By hand, this part locks a drone's folding arm to its fixed hinge block, in the folded and in the flying position.

All distances run outward from the hinge pin's axis.
- Fixed block: a round face at 13 mm with two drilled seats, 8 mm across and 6 mm deep, ending in a drill point 2.4 mm high.
- Arm: a wall from 13.5 to 24.5 mm, tapped M10 x 1.
- A keeper plate from 24.5 to 26.5 mm has a 6.4 mm hole. It must stop the released part from coming out.
- A hand wing from 27 mm has a 6 mm bore, 6.5 mm deep, and a 2.5 mm cross pin at 30 mm.
- The motor's 4.6 N m acts about the hinge pin. No play is allowed when locked, since 0.1 mm here is 4 mm at the motor.
- Used daily, in dust and rain. 800 a year.

Everything lies on one axis, so it is turned. The end wears against its seat daily and stands in rain, which points to 420 stainless, hardened.

The dog is 7.9 mm across, an easy fit in the 8 mm seat. Its point has the same cone as the drilled bottom, so tightening wedges it home and removes the play. At about 11 mm radius the motor's torque gives 4.6 / 0.011 = 420 N, or 9 MPa of shear.

Locked, the tip is 8.9 mm from the pin, 4.1 mm inside the block. The thread ends in a shoulder at 20 mm, so the screw can travel 4.5 mm before it meets the keeper. That is 4.5 turns, and the dog is then 0.4 mm clear.

A 5.9 mm stem passes the keeper and enters the wing, with a 2.5 mm cross hole for the pin.

The model, in CadQuery:

```python
"""Lock screw. z runs outward from the hinge pin; the dog enters a seat of the knuckle, and its point takes up the play."""

import cadquery as cq

PITCH = {3: 0.5, 4: 0.7, 5: 0.8, 6: 1, 8: 1.25, 10: 1}  # the M10 is fine
LUG_R = 13
WEB_IN = 13.5
WEB_OUT = 24.5
LOCK_THREAD = 10
LOCK_TURNS = 4.5
LOCK_SHOULDER = WEB_OUT - LOCK_TURNS * PITCH[LOCK_THREAD]  # it meets the keeper when the dog is clear, so the screw is captive
SEAT_D, SEAT_DEPTH, SEAT_POINT, DOG_PLAY, DOG_TIP = 8, 6, 2.4, 0.1, 6.4  # the two drilled seats of the lock
KEEPER_T = 2
WING_X = WEB_OUT + KEEPER_T + 0.5
WING_STEM = 6
WING_STEM_END = WING_X + 6
WING_PIN = 2.5
WING_PIN_X = WING_X + 3

DOG_R = (SEAT_D - DOG_PLAY) / 2
LOCK_OUTSIDE = [*((r, LUG_R - SEAT_DEPTH + SEAT_POINT * 2 * r / SEAT_D) for r in (DOG_TIP / 2, DOG_R)), (DOG_R, LUG_R + 0.2), (LOCK_THREAD / 2, WEB_IN + 0.5), (LOCK_THREAD / 2, LOCK_SHOULDER - 0.6),
                (LOCK_THREAD / 2 - 0.6, LOCK_SHOULDER), (WING_STEM / 2 - 0.05, LOCK_SHOULDER), (WING_STEM / 2 - 0.05, WING_STEM_END - 0.5), (WING_STEM / 2 - 0.5, WING_STEM_END)]


def solid_of(profile):
    """A half section closed along the axis."""
    return cq.Workplane("XZ").polyline([(0, profile[0][1]), *profile, (0, profile[-1][1])]).close()


screw = solid_of(LOCK_OUTSIDE).revolve(360, (0, 0, 0), (0, 1, 0))
pin_hole = cq.Workplane("XZ").moveTo(0, WING_PIN_X).circle(WING_PIN / 2).extrude(5, both=True)

result = screw.cut(pin_hole)
```
